A fibre splice tray, 140 x 90 mm with 10 mm corner radii, needs a cover that opens by hand and can be taken off. Measure from the centre of the plane where the cover rests on the tray's walls: x lengthwise, y toward the hinge, z up.

1. The hinge seats are 2.6 mm bores on the line y 47.8, z 0, from x 44 to 48 and mirrored. Their 1.75 mm mouths face forwards and up at 45°.
2. The front wall's outer face is at y -45. Ahead of it stands a loop with an opening 11 mm wide. Its bar spans y -49.2 to -50.7 and z 0 to -1.5. There is free depth to z -8.
3. A fingertip must release the cover from above with 25 N or less; there are only 2 mm free in front of the loop.
4. Mass: 25 g at most.
5. Service is at -20 to +70 °C and 95 % humidity. We need 50,000 a year.

The mass limit sets the plate. At 1.5 mm, with a 1 mm deep rim that rests on the walls, the cover weighs about 21 g; a 2 mm plate would bring it to 27 g. It is injection moulded in ABS, which keeps its size in humid air.

The pins are 2.4 mm across, with flats at 1.9 mm. With the cover at 45° the flats squeeze through the 1.75 mm mouths, and with it shut or upright the pins are locked in. The lugs stand 0.2 mm inside the seats and so limit end play.

A straight hook would have to be released from the 2 mm gap in front. The latch is therefore a U whose free leg rises to a lip level with the cover's top. Its barb laps the bar by 0.5 mm. The inner leg hangs close in front of the wall, so the wall limits how far the cover can shift. The bend is 1.2 mm thick, against 1.1 mm in the leg, because it is strained most. Release force is to be tested.

The part in FreeCAD (millimetres):

```python
"""Lid."""

import FreeCAD as App
import Part
from FreeCAD import Vector
from math import radians, tan

LENGTH, WIDTH, CORNER_R = 140, 90, 10
LONG_WALL = 96
RIB_DRAFT = 0.5
SHUT_OFF = 3
HINGE_Y, PIN_D, END_PLAY = 47.8, 2.4, 0.2
PIN_FLATS = 1.9  # the flats pass the mouth only with the lid at the mouth's angle; at other angles the pin is locked in
SEAT_X = 44
LUG_X, LUG_TAIL, LUG_R = 41, 1.4, 1.2
LID_HEIGHT, LID_THICK, RIM, RIM_R = 2.5, 1.5, 1.4, 0.4
LATCH_W, LEG, LEG_GAP, LATCH_DROP = 10, 1.1, 1.7, 5.6
BEND_THICK = 1.2  # the U is thickest where it bends most
LATCH_PLAY = 0.1  # the front wall backs the inner leg, and so keeps the barb under the bar whatever the hinge's play
LIP_OUT, LIP_THICK, LIP_R = 1.7, 1, 0.3
BARB, BARB_RAMP, BARB_LAND = 0.7, 1.7, 0.3  # laps the loop's bar by 0.5
BARB_FALL = 0.4  # its catch slopes, since the barb rises as it draws back
LEDGE = 1.5
FRONT, REAR = -WIDTH / 2, WIDTH / 2
BEND_R = LEG + LEG_GAP / 2  # the bottom of the latch's U
BEND_Y = FRONT - LATCH_PLAY - BEND_R


def prism(points, direction):
    """A closed polygon, extruded."""
    return Part.Face(Part.makePolygon(points + points[:1])).extrude(direction)


def latch_prism(arc, points):
    """An arc closed by straight lines, each given as (y, z), extruded over the latch's width."""
    start, middle, end = [Vector(-LATCH_W / 2, y, z) for y, z in arc]
    lines = Part.makePolygon([end] + [Vector(-LATCH_W / 2, y, z) for y, z in points] + [start])
    wire = Part.Wire([Part.Arc(start, middle, end).toShape()] + lines.Edges)
    return Part.Face(wire).extrude(Vector(LATCH_W, 0, 0))


def hinge_lugs(thick):
    """Two gusseted lugs with outward pins, which turn in the tray's seats."""
    out, tail = SEAT_X - END_PLAY, HINGE_Y + LUG_TAIL
    lug = prism(
        [
            Vector(LUG_X - (HINGE_Y - REAR), REAR, 0),
            Vector(out, REAR, 0),
            Vector(out, tail, 0),
            Vector(LUG_X, tail, 0),
            Vector(LUG_X, HINGE_Y, 0),
        ],
        Vector(0, 0, thick),
    )
    top_edge = [e for e in lug.Edges if e.BoundBox.YMin > tail - 0.001 and e.BoundBox.ZMin > thick - 0.001]
    lug = lug.makeFillet(LUG_R, top_edge)
    pin_length = LONG_WALL / 2 - LUG_X
    pin = Part.makeCylinder(PIN_D / 2, pin_length, Vector(LUG_X, HINGE_Y, 0), Vector(1, 0, 0))
    flats = Part.makeBox(pin_length, 2 * PIN_D, PIN_FLATS, Vector(LUG_X, HINGE_Y - PIN_D, -PIN_FLATS / 2))
    lug = lug.fuse(pin.common(flats))
    return [lug, lug.mirror(Vector(0, 0, 0), Vector(1, 0, 0))]


def latch():
    """A U-spring whose free leg carries a barb and a finger lip."""
    lean = (LATCH_DROP + LID_HEIGHT) * tan(radians(RIB_DRAFT))
    face, catch = BEND_Y - BEND_R, -LEDGE - LATCH_PLAY
    point, hollow = catch - BARB_FALL, BEND_THICK - LEG - LATCH_DROP
    gap = latch_prism(
        [(BEND_Y - LEG_GAP / 2, hollow), (BEND_Y, hollow - LEG_GAP / 2), (BEND_Y + LEG_GAP / 2, hollow)],
        [(BEND_Y + LEG_GAP / 2 + lean, LID_HEIGHT), (BEND_Y - LEG_GAP / 2 - lean, LID_HEIGHT)],
    )
    body = latch_prism(
        [(face, -LATCH_DROP), (BEND_Y, -LATCH_DROP - BEND_R), (BEND_Y + BEND_R, -LATCH_DROP)],
        [
            (FRONT - LATCH_PLAY + lean, 0),
            (FRONT, 0),
            (FRONT, LID_HEIGHT),
            (face - LIP_OUT, LID_HEIGHT),
            (face - LIP_OUT, LID_HEIGHT - LIP_THICK),
            (face, LID_HEIGHT - LIP_THICK),
            (face, catch),
            (face - BARB, point),
            (face - BARB, point - BARB_LAND),
            (face, point - BARB_LAND - BARB_RAMP),
        ],
    ).cut(gap)
    lip_edges = [
        e for e in body.Edges
        if e.BoundBox.YMax < face - LIP_OUT + 0.001 and e.BoundBox.XLength > LATCH_W / 2
    ]
    return body.makeFillet(LIP_R, lip_edges)


def lid_recess():
    """The room inside the lid's rim."""
    height = LID_HEIGHT - LID_THICK
    draft = height * tan(radians(SHUT_OFF))
    x, y, r = LENGTH / 2 - RIM, WIDTH / 2 - RIM, CORNER_R - RIM
    cx, cy = x - r, y - r
    along_y = prism(
        [Vector(-x, -cy, 0), Vector(x, -cy, 0), Vector(x - draft, -cy, height), Vector(draft - x, -cy, height)],
        Vector(0, 2 * cy, 0),
    )
    along_x = prism(
        [Vector(-cx, -y, 0), Vector(-cx, y, 0), Vector(-cx, y - draft, height), Vector(-cx, draft - y, height)],
        Vector(2 * cx, 0, 0),
    )
    corners = []
    for i, (px, py) in enumerate([(cx, cy), (-cx, cy), (-cx, -cy), (cx, -cy)]):
        corner = Part.makeCone(r, r - draft, height, Vector(0, 0, 0), Vector(0, 0, 1), 90)
        corner.Placement = App.Placement(Vector(px, py, 0), App.Rotation(Vector(0, 0, 1), 90 * i))
        corners.append(corner)
    recess = along_y.multiFuse([along_x] + corners).removeSplitter()
    return recess.makeFillet(RIM_R, [e for e in recess.Edges if e.BoundBox.ZMin > height - 0.001])


plate = Part.makeBox(LENGTH, WIDTH, LID_HEIGHT, Vector(-LENGTH / 2, FRONT, 0))
plate = plate.makeFillet(CORNER_R, [e for e in plate.Edges if e.BoundBox.ZLength > LID_HEIGHT / 2])
result = plate.cut(lid_recess()).multiFuse(hinge_lugs(LID_HEIGHT) + [latch()]).removeSplitter()
Part.show(result)
```
